One end of a hoist's rope finishes in an eye, and this part sits inside that eye, on the pin that weighs the load.

Centre everything on the pin: it is 19.97 mm in diameter and spans two plates 47 mm apart. The rope is 6.5 mm steel wire and pulls down with 3.0 kN, at every lift. A pressed ferrule closes the eye 66 mm below the pin's axis. The eye may swing up to 15° any way. The rope has to stay midway between the plates, so that the pin is loaded evenly, and it must not bear on the pin itself. Nothing else comes within 40 mm of the axis. Indoors. Yearly need: 150.

This is a solid thimble, turned from C45 bar and parted off, as the rope would dent a softer metal.

It is 46 mm long between plates 47 mm apart. It can shift only 0.5 mm either way, so the rope stays near the middle of the weighing pin. The 20.1 mm bore slides over the pin, and 3.0 kN over 20 x 46 mm presses with just 3.3 MPa.

The groove carries the rope's centre at a 20 mm radius. It has a 3.5 mm radius at its root, opens at 45° and is 4.25 mm deep in a 42 mm body. That holds the eye sideways as it swings. Under the groove 6.7 mm of steel remains round the pin. The outer edges have 1 mm chamfers. The two edges at the groove's mouth are rounded to a 1 mm radius, because the loaded rope bends over one of them when the eye swings 15° toward a plate, and a sharp edge would cut into its wires.

The part in FreeCAD (millimetres):

```python
"""Anchor bobbin."""

import math
import FreeCAD as App
import Part
from FreeCAD import Vector

CHEEK_GAP = 46
ROPE_D = 6.5
SHEAVE_PIN_D = 20
BOBBIN_R = 20
BOBBIN_OD = 42


def half_section(*corners):
    """The face of a turned piece, from corners (diameter, z), each with an optional callout: "R2" rounds it, "C1" chamfers it."""
    points, edges, ends = [Vector(c[0] / 2, 0, c[1]) for c in corners], [], []
    for k, corner in enumerate(corners):
        here = points[k]
        if len(corner) == 2:
            ends.append((here, here))
            continue
        back = (points[k - 1] - here).normalize()
        ahead = (points[(k + 1) % len(points)] - here).normalize()
        size, half = float(corner[2][1:]), back.getAngle(ahead) / 2
        leg = size / math.tan(half) if corner[2][0] == "R" else size
        first, last = here + back * leg, here + ahead * leg
        if corner[2][0] == "R":
            crown = here + (back + ahead).normalize() * (size / math.sin(half) - size)
            edges.append(Part.Arc(first, crown, last).toShape())
        else:
            edges.append(Part.LineSegment(first, last).toShape())
        ends.append((first, last))
    edges += [Part.LineSegment(a[1], b[0]).toShape() for a, b in zip(ends, ends[1:] + ends[:1])]
    return Part.Face(Part.Wire(Part.sortEdges(edges)[0]))


def rope_groove(root, rim):
    """Corners of a groove for the rope, 45 degrees open, with its bottom at the root diameter and its mouth rounded, as the rope bends over it."""
    radius, flank = ROPE_D / 2 + 0.25, math.radians(22.5)
    apex = root - 2 * radius * (1 / math.sin(flank) - 1)
    mouth = (rim - apex) / 2 * math.tan(flank)
    return (rim, -mouth, "R1"), (apex, 0, f"R{radius}"), (rim, mouth, "R1")


h, way = CHEEK_GAP / 2, SHEAVE_PIN_D + 0.1
profile = half_section(
    (way, -h),
    (BOBBIN_OD, -h, "C1"),
    *rope_groove(2 * BOBBIN_R - ROPE_D, BOBBIN_OD),
    (BOBBIN_OD, h, "C1"),
    (way, h),
)
bobbin = profile.revolve(Vector(0, 0, 0), Vector(0, 0, 1), 360)

result = bobbin
Part.show(result)
```
